Each of the two deck brackets on our underwater vehicle takes a tow or steadying line. Design the support beneath it, which passes the pull into two frames. The craft itself is hoisted elsewhere.

Origin: the front frame's rear face, on the bracket's centre line, level with the frames' top edges.
- Frames: 20 mm aluminium plates, 200 mm apart, with 13.5 mm holes 45 either side and 49 down.
- Bracket: a 10 mm thick foot, 90 wide and 130 long, standing at level 0. Its four 17.5 mm holes are 19 either side, 73 and 143 aft.
- The line pulls with 5 kN in any direction, at 90 above level 0 and 68 aft.

The skin closes round the bracket, so nothing may rise above level 0. The space is flooded with sea water. 4 a year.

A sideways pull is the hard case: it tries to roll the support between its frames. About the frame screws the moment is 5 kN x (90 + 49) mm = 695 Nm. Even if one frame took it all, its two M12 screws, 90 apart, would carry 7.7 kN each, and 8.1 with the pull itself: 96 MPa on 84 mm².

A solid block does this without welds. It is sawn from 6061 flat bar, 130 wide, 200 long and 70 high, and drilled and tapped in a jig. As a beam between the frames it sees only a few MPa.

The sizes follow the threads. Each M12 keeps 14 mm of metal beside it and 15 below. The four M16 threads for the bracket are 33 deep, for 30 mm of screw; aluminium needs that length to use a steel screw's strength. They lie clear of the M12 holes, which reach 26 mm in from the ends.

The model, in build123d:

```python
"""Pad under a deck bracket, for a 5 kN tow or steadying line; the craft must not be lifted by it."""

import math
from build123d import *

HULL_H = 1180
SKIN = 6
BRACKET_X, BRACKET_Y, BRACKET = 283, 1248, (90, 130, 115, 10)  # width, length, height, wall
BRACKET_BOLTS = (19, 35)
PLATE = 20
NOSE_FRAME_Y, BOW_FRAME_Y, FORE_FRAME_Y, FRONT_VESSEL_Y, SADDLE_Y, AFT_VESSEL_Y, AFT_FRAME_Y = FRAME_Y = (850, 1120, 1340, 2910, 3880, 4850, 6420)
PAD_W, PAD_H, PAD_BOLT_X, PAD_BOLT_Z = 130, 70, 45, 1125
PITCH = {3: 0.5, 4: 0.7, 5: 0.8, 6: 1, 8: 1.25, 10: 1.5, 12: 1.75, 16: 2, 30: 3.5}
UP = (0, 0, 1)
AFT = (0, 1, 0)
AHEAD = (0, -1, 0)
PORT = (1, 0, 0)
SIDES = (1, -1)
TOP = (Align.CENTER, Align.CENTER, Align.MAX)


def place(origin, z=UP, x=None):
    return Location(Plane(origin, x_dir=x, z_dir=z))


def both(values):
    return [side * v for v in values for side in SIDES]


def sunk_by(places, depth):
    return [at * Pos(0, 0, -depth) for at in places]


def drilled(places, d, depth, above=0):
    """A hole from each place down its z."""
    with Locations(*sunk_by(places, -above)):
        Cylinder(d / 2, depth + above, align=TOP, mode=Mode.SUBTRACT)


def tapped(places, m, reach, above=0):
    """A blind thread for a screw that goes in by reach."""
    thread = math.ceil(reach + 1.5 * PITCH[m])
    drilled(places, m, thread, above)
    drilled(places, m - PITCH[m], math.ceil(thread + 1.6 * PITCH[m]))


def block(x, y, z, mode=Mode.ADD):
    """A box from its two limits along each axis."""
    with Locations((min(x), min(y), min(z))):
        Box(abs(x[1] - x[0]), abs(y[1] - y[0]), abs(z[1] - z[0]), align=Align.MIN, mode=mode)


def on_frame(y, way, spots):
    """Places (x, z) on the front or the aft face of the frame at y."""
    return [place((x, y + PLATE * (way == AFT), z), way, PORT) for x, z in spots]


def across_bay(front, aft, spots):
    """The bolts of a plate that stands between two frames."""
    return on_frame(front, AHEAD, spots) + on_frame(aft, AFT, spots)


def grid(xs, zs):
    return [(x, z) for x in xs for z in zs]


def seen_from(origin, places):
    return [origin.inverse() * at for at in places]


PAD_BOLTS = across_bay(BOW_FRAME_Y, FORE_FRAME_Y, grid(both([BRACKET_X - PAD_BOLT_X, BRACKET_X + PAD_BOLT_X]), [PAD_BOLT_Z]))
PAD_PLACES = [Pos(x, BOW_FRAME_Y + PLATE, HULL_H - SKIN) for x in both([BRACKET_X])]
BRACKET_SCREWS = [Pos(x + dx, BRACKET_Y + dy, HULL_H - SKIN + BRACKET[3]) for x in both([BRACKET_X]) for dx in both(BRACKET_BOLTS[:1]) for dy in both(BRACKET_BOLTS[1:])]

with BuildPart() as part:
    block(both([PAD_W / 2]), (0, FORE_FRAME_Y - BOW_FRAME_Y - PLATE), (-PAD_H, 0))
    tapped(sunk_by([at for at in seen_from(PAD_PLACES[0], PAD_BOLTS) if abs(at.position.X) < PAD_W], PLATE), 12, 20)
    tapped(sunk_by(seen_from(PAD_PLACES[0], BRACKET_SCREWS[:4]), BRACKET[3]), 16, 30)

result = part.part
```
